- Carries a cable penetrator through the spherical nose of a pressure hull.
- The nose is stainless steel, 87 mm in outside radius and 1.5 mm thick, with a 22 mm hole drilled square to the surface.
- The penetrator has an M16 × 1.5 thread, 10 mm long, and seals on the outer face under its 24 mm hexagon.
- 10 bar of sea water outside, dry inside, 15 bar at proof.
- Three per vehicle, 360 a year.

A 1.5 mm shell can hold neither a 10 mm thread nor a flat sealing face, so both go into a plain bush welded into the hole. It is turned from stainless steel 316 to match the shell.

The outside is 21.9 mm, a slide fit in the 22 mm hole, and it leaves a flat ring round the thread for the penetrator's seal. Length is 14 mm, threaded right through, so the 10 mm thread goes home with 4 mm to spare.

Set with 6 mm standing outside, its sealing face is clear of the weld. About as much stands inside. So small a bush gets hot right to its ends, though, and the weld's shrinkage can tighten the thread: after welding, the heat marks are cleaned off the face and an M16 × 1.5 tap is run through.

Pressure pushes the bush inward with π/4 × 21.9² × 1 = 377 N. Over a weld as thick as the shell that is under 4 MPa, so no collar is needed.

The part in FreeCAD (millimetres):

```python
"""Nose boss. z = 0 is its end inside the hull, z = 8 the shell's outside, and z = 14 the face that the penetrator seals on."""

import FreeCAD as App
import Part
from FreeCAD import Vector

D = 21.9
THREAD = 16  # the major diameter of a thread, of pitch 1.5
HEIGHT = 14

part = Part.makeCylinder(D / 2, HEIGHT).cut(Part.makeCylinder(THREAD / 2, HEIGHT))

# outer edge of the end inside the hull
bottom = [e for e in part.Edges if abs(e.CenterOfMass.z) < 1e-4 and e.BoundBox.XLength > (D + THREAD) / 2]
part = part.makeChamfer(0.5, bottom)

# both edges of the sealing face
top = [e for e in part.Edges if abs(e.CenterOfMass.z - HEIGHT) < 1e-4]
part = part.makeChamfer(0.3, top)

result = part
Part.show(result)
```
